A mower deck has a rubber curtain at each end that lets grass out and keeps stones in. Its top edge needs a clamp that spreads the pressure of the screws. From the centre of the deck's curved end, the curtain's outer face lies at a radius of 419 mm over an arc of 96 degrees; the rubber is 4 mm thick. Heights count from the deck's top. The curtain starts at -11.5 mm, and seven M6 screws pass through it at -24 mm, every 15 degrees from -45 to +45. Below -72 mm the rubber must swing freely. Stones strike it at up to 96 m/s, and wet grass drags on it. Quantity: 600 a year.

The screws stand 110 mm apart, and their small heads alone would let the rubber sag and tear between them. A steel strip along the whole edge presses it evenly.

The strip is S235, 2 mm thick and 25 mm high. Its top is level with the curtain's, and the screws run along its middle. It ends at -36.5 mm, well above the part of the rubber that has to swing.

It covers the same 96 degrees as the curtain, so about 22 mm of steel lie beyond each end screw and hold the corners down. The 6.6 mm holes leave some play for lining up seven screws round a curve.

The blank is cut flat with its holes by laser and then rolled to an inside radius of 419 mm. Rolled to shape, it lies on the rubber before any screw is tightened.

CAD program (build123d, mm):

```python
"""Curtain strap."""

import math
from build123d import *

CLEAR = {3: 3.4, 4: 4.5, 5: 5.5, 6: 6.6, 8: 9, 10: 11, 12: 13}  # clearance holes
DECK_R = 415
CURTAIN_ANGLE = 96
CURTAIN_T = 4
STRAP_H = 25
STRAP_T = 2
CURTAIN_SCREW_DROP = 24
CURTAIN_TOP = STRAP_H / 2 - CURTAIN_SCREW_DROP
CURTAIN_SCREWS = [k * 15 for k in range(-3, 4)]


def polar(r, degrees):
    return r * math.cos(math.radians(degrees)), r * math.sin(math.radians(degrees))


def rod(start, end, d):
    way = Vector(end) - Vector(start)
    return Solid.make_cylinder(d / 2, way.length, Plane(start, z_dir=way))


r = DECK_R + CURTAIN_T
t = STRAP_T
top = CURTAIN_TOP
height = STRAP_H
angle = CURTAIN_ANGLE
screws = CURTAIN_SCREWS

with BuildPart() as band:
    with BuildSketch(Plane.XZ.rotated((0, 0, -angle / 2))):
        with Locations((r, top - height)):
            Rectangle(t, height, align=Align.MIN)
    revolve(axis=Axis.Z, revolution_arc=angle)
    add([rod((*polar(r - 2, a), -CURTAIN_SCREW_DROP), (*polar(r + t + 2, a), -CURTAIN_SCREW_DROP), CLEAR[6]) for a in screws], mode=Mode.SUBTRACT)

result = band.part
```
